A server's sliding lid needs a finger-operated catch at each side, 6,000 a year. It hangs under the 1 mm lid on two M3 studs. Taking the first stud as datum, the second is 7 mm behind it and 3 mm towards the server's middle, so it lies on opposite hands at the two sides. The lid has a 13 x 31 mm opening centred 44.5 mm behind the datum for a button. When the lid is shut, a fixed 1 mm bar lies against its underside from 85 mm back, with a window 8 mm wide and 5 mm long that starts at 87.5 mm. The lid shuts by sliding 7.5 mm backwards and must latch by itself; pressing the button must free it with a light push, for years, in warm air.

Arm, button and barb are one moulding in 30% glass-filled PBT, flame retardant, which is stiff and keeps its spring when warm.

- The arm is 12 x 3 mm and hangs 1.2 mm below the lid, so it passes under the bar. Its barb overlaps the bar by 0.9 mm and has a ramp behind, so it latches as the lid slides shut.
- The button is 31 mm from the bending root and the barb about 75 mm. With E near 9,000 MPa, lowering the barb 0.9 mm takes about 8 N. Stress at the root is 8 x 31 / 18 = 14 MPa.
- The button is hollow below, which leaves walls of about 2 mm where it would be 5 mm solid. Ribs on top give grip.
- The second stud's hole is a cross slot, so one mould serves both sides.
- The gate is at the tip, which keeps weld lines away from the bend.

The part in CadQuery (millimetres):

```python
"""Release. A springy arm under the lid. y = 0 is its bending root, 13 mm behind the first stud, and y runs back; z = 0 lies against the lid."""

import math

import cadquery as cq

DRAFT = 0.6
M3_CLEAR = 3.4
CATCH_PLAY = 0.7
CATCH_Y = 434.5
RELEASE_W = 12
BUTTON_Y = 391.5
BUTTON_L = 30
RELEASE_ROOT = 360
STUD_YS, STAGGER, ROOT_W, RELEASE_T, RELEASE_GAP = (347, 354), 3, 15, 3, 1.2


def at_z(z, y=0):
    return cq.Workplane("XY", origin=(0, y, z))


def pad(z, width, y0, y1, r, height, taper):
    return (
        at_z(z, (y0 + y1) / 2)
        .sketch()
        .rect(width, y1 - y0)
        .vertices()
        .fillet(r)
        .finalize()
        .extrude(height, taper=taper)
    )


low, button, barb = -RELEASE_T - RELEASE_GAP, BUTTON_Y - RELEASE_ROOT, CATCH_Y + CATCH_PLAY - RELEASE_ROOT
hole, slot = [y - RELEASE_ROOT for y in STUD_YS]

# arm and root in one outline, with corners of radius r
r = 1.5
arm_x, root_x = RELEASE_W / 2, ROOT_W / 2
tip, root_end, root_top = barb + 2.8, hole - 4.5, 0.5
release = (
    at_z(low)
    .moveTo(-root_x, root_top - r)
    .lineTo(-root_x, root_end + r)
    .tangentArcPoint((-root_x + r, root_end), relative=False)
    .lineTo(root_x - r, root_end)
    .tangentArcPoint((root_x, root_end + r), relative=False)
    .lineTo(root_x, root_top - r)
    .tangentArcPoint((arm_x, root_top), relative=False)
    .lineTo(arm_x, tip - r)
    .tangentArcPoint((arm_x - r, tip), relative=False)
    .lineTo(-arm_x + r, tip)
    .tangentArcPoint((-arm_x, tip - r), relative=False)
    .lineTo(-arm_x, root_top)
    .threePointArc(
        (-arm_x - r * math.sqrt(0.5), root_top - r + r * math.sqrt(0.5)),
        (-root_x, root_top - r),
    )
    .close()
    .extrude(RELEASE_T, taper=1)
)
release = release.union(pad(-RELEASE_GAP, ROOT_W - 2, hole - 3.5, -0.5, 0.5, RELEASE_GAP, 1))
release = release.union(
    pad(-RELEASE_GAP, RELEASE_W - 0.2, button - BUTTON_L / 2, button + BUTTON_L / 2, 2, 2, 3)
)

# grip ribs
release = release.union(at_z(0.8, button).rarray(1, 8, 1, 3).rect(8, 1.6).extrude(0.4, taper=20))

release = release.cut(
    pad(low, RELEASE_W - 3.6, button - BUTTON_L / 2 + 2, button + BUTTON_L / 2 - 2, 1, RELEASE_T, 3)
)

# barb
release = release.union(
    cq.Workplane("YZ", origin=(-3.5, 0, 0))
    .polyline([(barb, -RELEASE_GAP), (barb + 2.7, -RELEASE_GAP), (barb + 0.7, -0.1), (barb, -0.1)])
    .close()
    .extrude(7)
)

release = release.cut(at_z(low, hole).circle(M3_CLEAR / 2).extrude(-low, taper=-DRAFT))

# a cross slot, so that one moulding serves both sides
release = release.cut(
    at_z(low, slot).slot2D(2 * STAGGER + M3_CLEAR, M3_CLEAR).extrude(-low, taper=-DRAFT)
)

result = release
```
